This part joins a folding rotor arm to the body of a cargo drone; 160,000 are needed a year, and one design should suit all four corners. Take the body's flat face as x = 0, with z along the fold axis: it has M6 threads at y = −48 and 6, z = ±18, and 8 mm locating-pin holes at the same y, z = 0. The open arm bears on a plane through (33, 0), facing 30° from x toward y. Its 10 mm hinge pin stands at (52, −32.9), through a knuckle 59.8 mm tall and 12.5 mm in radius, with 20 mm disc springs outside. A 17 mm cable bundle passes between pin and body. A locking lever, 30.6 mm wide inside, pivots on a 6 mm pin at (9.8, 36.2) and pulls with 1 kN. The arm applies 400 N m of bending, outdoors among fertiliser.

The 400 N m reaches this block through two small areas round the hinge pin, so I forge it from 6061 and mill only the faces that locate something. A fork holds the knuckle. Its ears are 60 mm apart and 5.8 mm thick at the pin, so each takes 400 / 0.0658 = 6.1 kN, or 105 MPa of bearing pressure on the 10 mm hole.

The fork's floor is 6 mm thick and carries the body screws. It leaves about 33 mm behind the knuckle, enough for the 17 mm cable bundle to pass and flex. Spot faces 21 mm wide seat the disc springs squarely. A narrower lug, 30.4 mm wide at its root, fits inside the locking lever.

The 30° arm face is milled, because it sets the open arm's direction. Forged sides have 2.5° of draft. The block is symmetrical about its middle plane, so turning it over suits the other side of the aircraft. Tumbling removes burrs before painting.

The part in FreeCAD (millimetres):

```python
"""Hinge block."""

import math
import FreeCAD as App
import Part
from FreeCAD import Vector

FORGE_DRAFT = 2.5
STOCK = 0.6  # left on cast and forged faces that are machined
LEAD_IN = 0.5  # chamfer of bored and reamed seats
CLEAR = {3: 3.4, 4: 4.5, 5: 5.5, 6: 6.6}  # ISO 273 medium holes
DOWEL_D = 8
ARM_SWEEP = 30
STATION = 33
PIN_OFFSET = 38
PIN_D = 10
FORK_GAP, FORK_HALF, FORK_SEAT, FORK_R, FORK_FLOOR, FORK_SLOT = 30, 39, 35.8, 12, 6, 34
DISC_D = 20
BLOCK_V = (-60, 27)
BLOCK_ROWS = (-48, 6)
BLOCK_SCREWS = [(v, w) for v in BLOCK_ROWS for w in (-18, 18)]
LATCH_AT = (-2, 43)
LATCH_PIN_D = 6
LEVER_HALF = 15.3


def sin(a):
    return math.sin(math.radians(a))


def cos(a):
    return math.cos(math.radians(a))


def tan(a):
    return math.tan(math.radians(a))


def point(frame, *p):
    return frame.multVec(Vector(*p))


SIDES = (1, -1)
JOINT_FACE = App.Placement(Vector(STATION, 0, 0), App.Rotation(Vector(0, 0, 1), ARM_SWEEP))  # the open arm, seen from its hinge block
ALONG = Vector(1, 0, 0)
DOWN = Vector(0, 0, -1)


def span(x, y0, y1, z0, z1, r):
    """A rounded rectangle across X."""
    centres = [(y1 - r, z0 + r, -90), (y1 - r, z1 - r, 0), (y0 + r, z1 - r, 90), (y0 + r, z0 + r, 180)]
    corners = [[Vector(x, y + r * cos(a + t), z + r * sin(a + t)) for t in (0, 45, 90)] for y, z, a in centres]
    edges = []
    for a, b in zip(corners, corners[1:] + corners[:1]):
        edges += [Part.Arc(*a).toShape(), Part.makeLine(a[2], b[0])]
    return Part.Wire(edges)


def tapered(x0, x1, y0, y1, z0, z1, r):
    """The span drawn from x0 to x1, narrowing by the draft angle."""
    d = abs(x1 - x0) * tan(FORGE_DRAFT)
    return Part.makeLoft([span(x0, y0, y1, z0, z1, r),
                          span(x1, y0 + d, y1 - d, z0 + d, z1 - d, r - d)], True, True)


def upright(wire):
    """A plan profile drawn from z = -50 to 50."""
    return Part.Face(wire).extrude(Vector(0, 0, 100)).translated(Vector(0, 0, -50))


FORK_PIN, LATCH_PIN = point(JOINT_FACE, 0, -PIN_OFFSET, 0), point(JOINT_FACE, *LATCH_AT, 0)


def rim(p, q):
    """Where the line from p to q, a point on the fork's rim, first meets the rim."""
    d = (p - q).normalize()
    return q + d * (2 * d.dot(FORK_PIN - q))


def hinge_block_forging():
    u, v = FORK_PIN.x, FORK_PIN.y
    low, high = Vector(-2, BLOCK_V[0] - 3, 0), point(JOINT_FACE, STOCK, -24, 0)
    start = rim(low, Vector(u + FORK_R * sin(18), v - FORK_R * cos(18), 0))
    end = rim(high, Vector(u + FORK_R * sin(4), v + FORK_R * cos(4), 0))
    plan = Part.Wire([
        Part.makeLine(low, start),
        Part.Arc(start, Vector(u + FORK_R, v, 0), end).toShape(),
        *Part.makePolygon([end, high, point(JOINT_FACE, STOCK, 34, 0), Vector(-2, BLOCK_V[1] + 3, 0), low]).Edges,
    ])

    x, y = LATCH_PIN.x, LATCH_PIN.y
    lug = upright(Part.makePolygon([Vector(*p, 0) for p in [
        (-2, 20), (15, 20), (15, y), (x + 0.4, y + 6.9), (3, y + 7.5), (3, 52), (-2, 52), (-2, 20)]]))
    lug = lug.fuse(Part.makeCylinder(7, 100, Vector(x, y, -50))).removeSplitter()

    back = tapered(0, 66, *BLOCK_V, -FORK_HALF, FORK_HALF, 5).common(upright(plan))
    foot = tapered(0, 20, 20, 50, 0.1 - LEVER_HALF, LEVER_HALF - 0.1, 3).common(lug)
    pocket = tapered(66, FORK_FLOOR, -90, 21, STOCK - FORK_GAP, FORK_GAP - STOCK, 6)
    return back.fuse(foot).removeSplitter().cut(pocket)


# milled flats: what stands above the plane goes
BLOCK_SKIMS = [
    Part.makeBox(32, 80, 2 * FORK_GAP, Vector(FORK_SLOT, -68, -FORK_GAP)),
    Part.makeBox(2, 56, 100, Vector(0, -22, -50)).transformed(JOINT_FACE.toMatrix()),
]
PIN_SEAT = Vector(FORK_PIN.x, FORK_PIN.y, FORK_SEAT)
BLOCK_HOLES = [
    *[Part.makeCylinder((DISC_D + 1) / 2, FORK_HALF - FORK_SEAT,
                        Vector(FORK_PIN.x, FORK_PIN.y, s * FORK_HALF), Vector(0, 0, -s)) for s in SIDES],
    Part.makeCylinder(PIN_D / 2, 2 * FORK_SEAT + 1, PIN_SEAT, DOWN),
    Part.makeCone(PIN_D / 2 + LEAD_IN, PIN_D / 2, LEAD_IN, PIN_SEAT, DOWN),
    Part.makeCylinder((LATCH_PIN_D + 0.1) / 2, 2 * LEVER_HALF, Vector(LATCH_PIN.x, LATCH_PIN.y, LEVER_HALF), DOWN),
    *[Part.makeCylinder(CLEAR[6] / 2, FORK_FLOOR + 0.5, Vector(0, v, w), ALONG) for v, w in BLOCK_SCREWS],
    *[Part.makeCylinder(DOWEL_D / 2, FORK_FLOOR + 0.5, Vector(0, v, 0), ALONG) for v in BLOCK_ROWS],
]

block = hinge_block_forging()
for tool in BLOCK_SKIMS + BLOCK_HOLES:
    block = block.cut(tool)

result = block.removeSplitter()
Part.show(result)
```
